This is the front half of the cover round a serving robot's drum-shaped base. Heights are from the floor, radii from the robot's axis.

- It meets the rear half (outside radius 250 mm) on the cross plane through the axis, and fills heights 35 to 320 mm.
- Two round plates, radius 242 mm, lie inside at heights 96 to 102 and 298 to 306. At the front each has an ear, 36 mm wide, that reaches radius 246.4 and has an M3 thread in its edge, at 99 and 302.
- The rear half's ribs reach 12 mm behind this wall at each seam, at heights 110, 175 and 278.
- M3 nuts wait behind both lower corners, 2.5 degrees ahead of the seam, at height 56.
- A scanner 184 mm ahead of the axis looks out at height 245 and needs 110 degrees of free sight to each side.
- Camera window: 176 x 78 mm, corners 8 mm, centred at height 165.
- Feet and chairs knock it. It comes off forwards.
- 2,000 a year.

This is a large visible shell that chairs will hit, and 2,000 a year pay for a mould: ABS, 3.5 mm thick. It draws off the mould in the same direction as it leaves the robot, so everything inside may point rearward.

That suits the fastening. Eight tongues slide under the lower plate and over the upper one, and carry the shell between its front and the seams. Four M3 screws from outside then hold it: two at the front centre, two at the lower corners. At each seam three ribs, 2 mm thick, reach 12 mm behind the other half, at 140, 210 and 290 mm, clear of that half's own. Neither edge can be pushed in alone.

The scanner's slot is 36 mm high at its ends and opens to about 45 mm in front. Its end walls run in at 35 degrees, along the scanner's own line of sight, which gives about 124 degrees to each side. Floor, roof and back wall close the ends, so nobody looks into the base there. The screw holes are drilled afterwards in a jig, since those at the corners lie across the draw.

CAD program (CadQuery, mm):

```python
"""Front skirt."""

import math
import cadquery as cq

WALL = 3
SEAM = 0.3  # gap between two shells
CLEAR = {3: 3.4}  # ISO 273 clearance holes
BASE_R = 250
SKIRT_WALL, SKIRT_TAPER = 3.5, 0.05
SKIRT_R = BASE_R - SKIRT_WALL  # inside
SKIRT_Z, SEAM_Z, TOP_Z = 35, 320, 388
SLOT_Z, SLOT_H, SLOT_DRAFT = 245, 36, 1  # scanner slot, at its ends
SLOT_END_X, SLOT_OPEN_Y, SLOT_SWEEP = -10, 172, 35  # its back walls run in at this angle
BAND_DEEP = 0.8
FRONT_BAND = (202, 15, -48)
BAND_CORNER = 5
FRONT_BAND_Y = 100  # they stop beside the camera window
RIM_SCREW_ANGLE, RIM_SCREW_Z = 92.5, 56  # at the front skirt's lower corners
PANE_W, PANE_H, PANE_Z = 176, 78, 165
LUG_W, LUG_DRAFT, LUG_PLAY, LUGS = 24, 0.6, 0.6, [(205, 112), (120, 198)]  # skirt lugs, mirrored to both sides
FINGER_L, FINGER_W, FINGER_T, FINGER_PLAY = 12, 7, 2, 0.15  # ribs that reach across each seam, behind the other skirt
FINGER_ZS = (140, 210, 290)
PLATE_T, UPPER_T, PLATE_R = 6, 8, 242
FLOOR_Z, UPPER_Z = 96, 298  # undersides
UPPER_TOP = UPPER_Z + UPPER_T
SIDES = (-1, 1)
FAR = 700


def tan(degrees):
    return math.tan(math.radians(degrees))


def cos(degrees):
    return math.cos(math.radians(degrees))


def block(x0, x1, y0, y1, z0, z1):
    return cq.Workplane("XY").box(x1 - x0, y1 - y0, z1 - z0, centered=False).translate((x0, y0, z0))


def drum(r, z0, z1):
    return cq.Workplane("XY").workplane(offset=z0).circle(r).extrude(z1 - z0)


def cone(r0, r1, z0, z1):
    return cq.Workplane(obj=cq.Solid.makeCone(r0, r1, z1 - z0, cq.Vector(0, 0, z0)))


def across(points):
    """A side view (x, z) drawn out across the whole robot."""
    return cq.Workplane("XZ").polyline(points).close().extrude(FAR, both=True)


def turned(points):
    """A half section (r, z) turned about z."""
    return cq.Workplane("XZ").polyline(points).close().revolve(360, (0, 0, 0), (0, 1, 0))


def slot_wedge(grow=0.0):
    """The scanner slot's height, opening to the front."""
    near, far = SLOT_H / 2 + grow, SLOT_H / 2 + grow + (BASE_R + 10) * tan(SLOT_DRAFT)
    return across([
        (SLOT_END_X + 10, SLOT_Z - near),
        (SLOT_END_X + 10, SLOT_Z + near),
        (SLOT_END_X - BASE_R, SLOT_Z + far),
        (SLOT_END_X - BASE_R, SLOT_Z - far),
    ])


def sweep_x(y, grow=0.0):
    """Where the slot's back wall lies at y."""
    return SLOT_END_X - (BASE_R - abs(y)) * tan(SLOT_SWEEP) + grow / cos(SLOT_SWEEP)


def slot_pocket(side, grow=0.0, inward=0.0):
    """One end of the slot, where it has a floor, a roof and a back wall."""
    y0, y1, y2 = SLOT_OPEN_Y - 3 - inward, SLOT_OPEN_Y + 4 - inward, BASE_R + 4
    plan = [
        (-BASE_R - 5, side * y0),
        (sweep_x(y1, grow), side * y1),
        (sweep_x(y2, grow), side * y2),
        (-BASE_R - 5, side * y2),
    ]
    pocket = cq.Workplane("XY").workplane(offset=SLOT_Z - SLOT_H).polyline(plan).close().extrude(2 * SLOT_H)
    return pocket.intersect(slot_wedge(grow))


def lug(x, y, seat_z, way):
    """A tongue at a plate's rim: under it (way -1) or over it (way 1)."""
    tip, root, slope = x - 5, x + 50, tan(LUG_DRAFT)
    rim_x = math.sqrt(PLATE_R**2 - (abs(y) - LUG_W / 2) ** 2)
    section = [(u, (rim_x - u) * slope) for u in (tip, root)]
    section += [(u, WALL + (u - x - 3.8) * slope) for u in (root, tip)]
    half_tip, half_root = LUG_W / 2, LUG_W / 2 + 0.8
    plan = (
        cq.Workplane("XY")
        .polyline([(-tip, y + half_tip), (-root, y + half_root), (-root, y - half_root), (-tip, y - half_tip)])
        .close()
        .extrude(TOP_Z)
        .edges("|Z")
        .edges(">X")
        .fillet(1.5)
    )
    return across([(-u, seat_z + way * v) for u, v in section]).intersect(plan).intersect(drum(BASE_R - 1, 0, TOP_Z))


def finger(s, z):
    """A flat rib that runs out of a skirt's wall and on behind the other skirt, with a lead-in at its tip."""
    root, outer, inner = 62, SKIRT_R - FINGER_PLAY, SKIRT_R - FINGER_W
    grow = (root + FINGER_L) * tan(LUG_DRAFT)
    plan = [
        (root, inner - grow),
        (-FINGER_L, inner),
        (-FINGER_L, inner + FINGER_W / 2),
        (-FINGER_L / 2, outer - 0.1),
        (SEAM / 2, outer),
        (SEAM / 2, BASE_R),
        (root, BASE_R),
    ]
    section = [
        (-FINGER_L, -FINGER_T / 2),
        (root, -FINGER_T / 2 - grow),
        (root, FINGER_T / 2 + grow),
        (-FINGER_L, FINGER_T / 2),
    ]
    rib = cq.Workplane("XY").polyline([(-u, s * v) for u, v in plan]).close().extrude(TOP_Z)
    return rib.intersect(across([(-u, z + v) for u, v in section])).intersect(drum(BASE_R - 1, 0, TOP_Z))


def skirt():
    """Half of the drum. Its tongues slide onto both plates, its fingers interlock with the other half's, and it is screwed from outside."""
    body = cone(BASE_R, BASE_R - SKIRT_TAPER, SKIRT_Z, SEAM_Z)
    body = body.cut(cone(SKIRT_R + SKIRT_TAPER / 2, SKIRT_R - SKIRT_TAPER / 2, SKIRT_Z, SEAM_Z))
    for x, y in LUGS:
        for s in SIDES:
            for z, way in ((FLOOR_Z, -1), (UPPER_TOP + LUG_PLAY, 1)):
                body = body.union(lug(x, s * y, z, way))
    body = body.intersect(block(-FAR, -SEAM / 2, -FAR, FAR, 0, FAR))
    for s in SIDES:
        for z in FINGER_ZS:
            body = body.union(finger(s, z))
    return body


FLOOR_MID, UPPER_MID = FLOOR_Z + PLATE_T / 2, UPPER_Z + UPPER_T / 2
FRONT_SCREWS = [(180, FLOOR_MID), (180, UPPER_MID)]  # angle, z
RIM_SCREWS = [(s * RIM_SCREW_ANGLE, RIM_SCREW_Z) for s in SIDES]


def skirt_holes(screws):
    holes = cq.Workplane("XY")
    for angle, z in screws:
        holes = holes.add(
            cq.Workplane("YZ", origin=(SKIRT_R - WALL - 1, 0, z))
            .circle(CLEAR[3] / 2)
            .extrude(SKIRT_WALL + WALL + 2)
            .rotate((0, 0, 0), (0, 0, 1), angle)
        )
    return holes


def band(z, high, end_x):
    """A shallow band round a skirt, from its ends outward."""
    floor, half = BASE_R - BAND_DEEP, high / 2 - BAND_DEEP
    groove = turned([(floor, z - half), (floor + 2, z - half - 2), (floor + 2, z + half + 2), (floor, z + half)])
    middle = (
        cq.Workplane("XY")
        .box(2 * BASE_R, 2 * FAR, high + 1)
        .edges("|Y")
        .fillet(BAND_CORNER)
        .translate((end_x - BASE_R, 0, z))
    )
    return groove.intersect(middle)


part = skirt()
part = part.cut(slot_wedge().intersect(block(-FAR, -100, -SLOT_OPEN_Y - 1, SLOT_OPEN_Y + 1, 0, FAR)))
for s in SIDES:
    part = part.union(slot_pocket(s, SKIRT_WALL).intersect(drum(BASE_R - 1, 0, TOP_Z)))
    part = part.cut(slot_pocket(s, inward=6))

pane = cq.Workplane("XY").box(30, PANE_W, PANE_H).edges("|X").fillet(8).translate((-240, 0, PANE_Z))
part = part.cut(pane)
part = part.cut(band(*FRONT_BAND).cut(block(-FAR, 0, -FRONT_BAND_Y, FRONT_BAND_Y, 0, FAR)))
part = part.cut(skirt_holes(FRONT_SCREWS + RIM_SCREWS))

result = part
```
